This piece holds the optics and the circuit board of a motor's angle sensor. Datum: the bracket face it sits on; z rearward, 90° is up.

- Bracket: 26.01 mm bearing bore; three M3 screws at radius 20, at 15, 135 and 230°. The bearing's outer ring lies 3.7 mm down the bore, and a 25.6 × 21.4 mm wave washer on it must be held at 1.4 mm. The face is a boss about 32 mm across, with an ear for each screw; beyond it the bracket lies 9 mm further forward.
- Turning parts: 8.5 mm shaft; from z 4 a 14 mm hub, whose set screw at z 7.5 needs a key from above; a glass disc, Ø40, from z 13 to 14.
- Light: a 3 mm lamp (3.8 mm rim) and a 5 × 1.8 mm lens, at radius 17.5, at 270°, shining rearward through the disc. The lamp's leads end at z -2.5, outside the bracket's boss; from there two 0.8 mm wires leave at the rim.
- Board: Ø52, underside at z 16.1; a half-round notch, 4.4 mm wide, in its rim at 270° for the lamp's wires; locating holes 2.05 mm at 290° and 2.2 mm at 110°, 2.2 mm tapping screws at 50, 175 and 315°, all at radius 23.2.

Stay inside a 52.5 mm circle. Warm and dry; 30,000 a year.

Lamp, disc and receiver must line up through one piece, near a warm motor. PPS-GF40 stays stable there and moulds all the seats at once.

It is a cup, 52 mm across, with a 2 mm floor. A spigot below, turned after moulding to 25.97 mm and true to the pegs, centres it in the bearing bore. At 2.3 mm long it leaves the wave washer a nominal 1.4 mm.

Three posts and two 2 mm pegs carry the board at z 16.1. Being 5 mm thick at radius 23.2, they clear the glass disc by about 0.7 mm. They are cored from below against sink marks.

A 7.6 mm tube holds lamp and lens in one stepped bore and ends 1.5 mm short of the disc. The lamp's wires run up a groove outside the wall, where the disc can't catch them. A 10 mm wide window at the top admits the key. The mould opens along the axis, without slides.

The model, in build123d:

```python
"""Encoder support."""

import math
from build123d import *

M3_CLEAR = 3.4
LEAD_IN = 0.3
MOULD_DRAFT = 1
CORE_DRAFT = 0.6
BOND = 0.05  # glue line
REAR_BEARING = (10, 26, 8)  # 6000
REAR_BEARING_AT = 111.3
SUPPORT_AT = 123
SUPPORT_SCREW_R = 20
SUPPORT_SCREW_ANGLES = (15, 135, 230)
WAVE_WASHER = (21.4, 25.6, 0.3, 1.4)  # bore, outside, sheet, working height; it stands 2.4 free
SUPPORT_D, SUPPORT_FLOOR, SUPPORT_WALL, SUPPORT_HOLE = 52, 2, 1.5, 12
SUPPORT_SPIGOT_D, SUPPORT_SPIGOT_BORE = 25.97, 22  # turned after moulding
SUPPORT_SPIGOT_H = SUPPORT_AT - REAR_BEARING_AT - REAR_BEARING[2] - WAVE_WASHER[3]
POST_R, POST_ANGLES, POST_D = 23.2, (50, 175, 315), 5
POST_HOLE, POST_HOLE_DEEP, POST_CORE_D, POST_CORE_DEEP = 1.8, 7, 2.4, 7.4
PEG_D = 2
PEG_H = 2.2
PEG_ANGLES = (290, 110)
KEY_WINDOW_W, KEY_WINDOW_FROM = 10, 3
TRACK_R = 17.5
EMITTER_D = 3
EMITTER_RIM_D = 3.8
EMITTER_SEAT = 2.5
EMITTER_TUBE_D, EMITTER_TUBE_H = 7.6, 11.5
WIRE_GROOVE_W, WIRE_GROOVE_R = 2.4, 24.2  # outside the wall, it keeps the emitter's wires from the disc
LENS_D = 5
LENS_T = 1.8
CODE_DISC_T = 1
CODE_DISC_AT = 136
OPTICAL_GAP = 0.8
GRATING_T = 0.4
RECEIVER_T = 0.9
ENCODER_BOARD_AT = CODE_DISC_AT + CODE_DISC_T + OPTICAL_GAP + GRATING_T + RECEIVER_T


def polar(radius, angle):
    return radius * math.cos(math.radians(angle)), radius * math.sin(math.radians(angle))


def ring_of(diameter, angles):
    return [polar(diameter / 2, angle) for angle in angles]


def slope(angle):
    return math.tan(math.radians(angle))


def level(z):
    return Plane.XY.offset(z)


def half_section(*points):
    """The half section of a round piece, through points (radius, z)."""
    with BuildSketch(Plane.XZ) as sketch:
        with BuildLine():
            Polyline(*points, close=True)
        make_face()
    return sketch.sketch


def circles(diameter, centres, plane=Plane.XY):
    with BuildSketch(plane) as sketch:
        with Locations(*centres):
            Circle(diameter / 2)
    return sketch.sketch


def emitter_bore():
    """The half section of the stepped bore that holds the emitter and its lens."""
    rim, body, lens = (d / 2 + BOND for d in (EMITTER_RIM_D, EMITTER_D, LENS_D))
    lean, lens_seat = slope(CORE_DRAFT), EMITTER_TUBE_H - LENS_T
    return half_section((0, 0), (rim, 0), (rim, EMITTER_SEAT), (body, EMITTER_SEAT), (body + (lens_seat - EMITTER_SEAT) * lean, lens_seat),
                        (lens, lens_seat), (lens, EMITTER_TUBE_H), (0, EMITTER_TUBE_H))


high = ENCODER_BOARD_AT - SUPPORT_AT
posts, pegs = ring_of(2 * POST_R, POST_ANGLES), ring_of(2 * POST_R, PEG_ANGLES)
with BuildPart() as support:
    with BuildSketch():
        Circle(SUPPORT_D / 2)
    extrude(amount=high - 1, taper=CORE_DRAFT)
    with BuildSketch(level(SUPPORT_FLOOR)):
        Circle(SUPPORT_D / 2 - SUPPORT_WALL - LEAD_IN)
    extrude(amount=high, taper=-CORE_DRAFT, mode=Mode.SUBTRACT)
    with BuildSketch(level(KEY_WINDOW_FROM)):  # lets the key reach the disc hub's set screw
        with Locations((0, SUPPORT_D / 2)):
            Rectangle(KEY_WINDOW_W, KEY_WINDOW_W)
    extrude(amount=high, taper=-2 * MOULD_DRAFT, mode=Mode.SUBTRACT)
    with BuildSketch(level(SUPPORT_FLOOR)):  # the wall bulges inward behind the wires' groove
        with Locations((0, -WIRE_GROOVE_R - LEAD_IN)):
            Rectangle(WIRE_GROOVE_W + 2 * SUPPORT_WALL, SUPPORT_WALL + LEAD_IN, align=(Align.CENTER, Align.MIN))
    extrude(amount=high - 1 - SUPPORT_FLOOR, taper=CORE_DRAFT)
    with BuildSketch():
        with Locations((0, -WIRE_GROOVE_R)):
            Rectangle(WIRE_GROOVE_W, 2 * SUPPORT_WALL, align=(Align.CENTER, Align.MAX))
    extrude(amount=high, taper=-CORE_DRAFT, mode=Mode.SUBTRACT)
    extrude(circles(POST_D, posts + pegs, level(high)), amount=SUPPORT_FLOOR - high, taper=-CORE_DRAFT)
    extrude(circles(PEG_D, pegs, level(high)), amount=PEG_H)
    chamfer(support.edges().group_by(Axis.Z)[-1], LEAD_IN)
    extrude(circles(POST_CORE_D, pegs), amount=high - SUPPORT_FLOOR, taper=CORE_DRAFT, mode=Mode.SUBTRACT)
    extrude(circles(POST_HOLE, posts, level(high)), amount=-POST_HOLE_DEEP, taper=CORE_DRAFT, mode=Mode.SUBTRACT)
    extrude(circles(POST_CORE_D, posts), amount=POST_CORE_DEEP, taper=CORE_DRAFT, mode=Mode.SUBTRACT)
    extrude(circles(EMITTER_TUBE_D, [(0, -TRACK_R)], level(EMITTER_TUBE_H)), amount=SUPPORT_FLOOR - EMITTER_TUBE_H, taper=-CORE_DRAFT)
    revolve(half_section(  # the spigot that centres it in the bearing seat and bears on the wave washer
        (SUPPORT_SPIGOT_BORE / 2, 0), (SUPPORT_SPIGOT_D / 2, 0), (SUPPORT_SPIGOT_D / 2, LEAD_IN - SUPPORT_SPIGOT_H),
        (SUPPORT_SPIGOT_D / 2 - LEAD_IN, -SUPPORT_SPIGOT_H), (SUPPORT_SPIGOT_BORE / 2, -SUPPORT_SPIGOT_H)))
    revolve(Pos(0, -TRACK_R) * emitter_bore(), Axis((0, -TRACK_R, 0), (0, 0, 1)), mode=Mode.SUBTRACT)
    extrude(circles(SUPPORT_HOLE, [(0, 0)]), amount=SUPPORT_FLOOR, mode=Mode.SUBTRACT)
    extrude(circles(M3_CLEAR, ring_of(2 * SUPPORT_SCREW_R, SUPPORT_SCREW_ANGLES)), amount=SUPPORT_FLOOR, mode=Mode.SUBTRACT)

result = support.part
```
